Beside each drive wheel of an indoor delivery robot, a coil spring presses down the tail of a trailing arm; this part keeps the spring upright and limits the arm's travel. It stands between two steel plates 127 mm apart, each with a 6.6 mm hole on its axis, the upper one countersunk from above. Heights are from the lower plate's top. The tail, 8.1 mm thick with a 14 mm hole, rests at 25.9 to 34 mm, and moves 13.9 mm up and down while shifting about 1 mm sideways. It stops on rubber rings of 9.6 mm bore, 20 mm outside and 12 mm high: one on the lower plate, the other held with its top at 60 mm. The spring, 22 mm inside, reaches from tail to upper plate. A stop takes up to 300 N. Floors are mopped wet; 6,000 are needed a year.

The upper ring needs something to push against at 60 mm, so the rod has two diameters: a 10 mm shank up to there, and a 20 mm head on to the upper plate. Inside the head's 0.5 mm chamfer, the shoulder takes 300 N on π/4 × (19² − 10²) = 205 mm², or 1.5 MPa.

The shank grips the 9.6 mm rings and leaves 2 mm all round in the tail's hole, enough for its 1 mm shift. The head leaves 1 mm all round inside the spring, which keeps it from bowing.

Both ends are tapped M6, 17 mm deep, so the rod also ties the two plates together. Around the thread the shank keeps π/4 × (10² − 6²) = 50 mm², so a stop adds no more than 6 MPa there.

It is turned from 20 mm bar, so the head's outside needs no cut. Free-cutting steel suits the turning and the two tapped holes, and zinc plating protects it from damp.

The part in build123d (millimetres):

```python
"""Guide rod."""

from build123d import *

POST_H = 127
ROD_D = 10
ROD_HEAD_D = 20
ROD_NECK = 60


def turned(profile):
    """The solid of a half section (radius, z) about z."""
    return Solid.revolve(Face(Wire.make_polygon([(r, 0, z) for r, z in profile])), 360, Axis.Z)


TAP_DEPTH, TAP_DRILL_DEPTH = 17, 21  # the M6 holes in both ends


def end_holes(length):
    hole = [(0, 0), (3.4, 0), (3, 0.4), (3, TAP_DEPTH), (2.5, TAP_DEPTH), (2.5, TAP_DRILL_DEPTH - 1.5), (0, TAP_DRILL_DEPTH)]
    return [turned(hole), turned([(r, length - z) for r, z in hole])]


def rod_profile():
    r, head = ROD_D / 2, ROD_HEAD_D / 2
    return [(r - 0.5, 0), (r, 0.5), (r, ROD_NECK), (head - 0.5, ROD_NECK), (head, ROD_NECK + 0.5), (head, POST_H - 1), (head - 1, POST_H)]


with BuildPart() as rod:
    add(turned([(0, 0), *rod_profile(), (0, POST_H)]))
    add(end_holes(POST_H), mode=Mode.SUBTRACT)

result = rod.part
```
